A foam arm on a toy's motor carries a small steel weight. Foam tears, so a second piece has to keep the weight on the hub whatever a child does.

- At the datum, the motor's axis, a brass stub of 4 mm diameter passes through. A washer of 9 mm diameter clamps from below, and the stub's neck allows 0.8 mm for this piece.
- At 37 mm, an M3 screw passes through, with a nut 5.5 mm across flats below.
- The foam above is 10 mm wide. The piece must stay inside that width, so that fingers meet foam first.
- It bears a pull of 90 N between the two points. In use it sees 3.1 N at 2,400 rpm.
- It should bend with the foam and add little mass.
- Dry indoor use; 2,000 a year.

PET sheet is strong in tension yet bends with the foam. At 0.8 mm it fills the space on the stub, and a laser cuts the outline.

Each end is a round eye of 9 mm, as wide as the washer and inside the foam's 10 mm. The holes are 4.2 mm for the stub and 3.2 mm for the screw, set 37 mm apart. Between the eyes the strap narrows to 5 mm, which saves mass. Radii of 5 mm blend it into the eyes, so no sharp corner starts a tear.

The stub's eye is the weakest section: (9 - 4.2) x 0.8 = 3.84 mm². A pull of 90 N gives 23 MPa there, and 22.5 MPa in the 5 mm waist. PET yields at about 55 MPa, so both have more than twice the strength needed. The strap weighs about 0.3 g.

CAD program (CadQuery, mm):

```python
"""Arm strap."""

import math
import cadquery as cq

WEIGHT_R = 37
STRAP_W, STRAP_T, STRAP_EYE_D, STRAP_PLAY = 5, 0.8, 9, 0.2
WEIGHT_SCREW_D = 3
RIVET_D = 4

strap = (
    cq.Workplane("XY")
    .box(WEIGHT_R, STRAP_W, STRAP_T, centered=(False, True, False))
    .pushPoints([(0, 0), (WEIGHT_R, 0)])
    .circle(STRAP_EYE_D / 2)
    .extrude(STRAP_T)
)
strap = (
    strap.edges("|Z")
    .filter(lambda e: math.isclose(abs(e.Center().y), STRAP_W / 2, abs_tol=1e-5))
    .fillet(STRAP_W)
)
strap = (
    strap.faces(">Z")
    .workplane(origin=(0, 0, 0))
    .hole(RIVET_D + STRAP_PLAY)
    .pushPoints([(WEIGHT_R, 0)])
    .hole(WEIGHT_SCREW_D + STRAP_PLAY)
)

result = strap
```
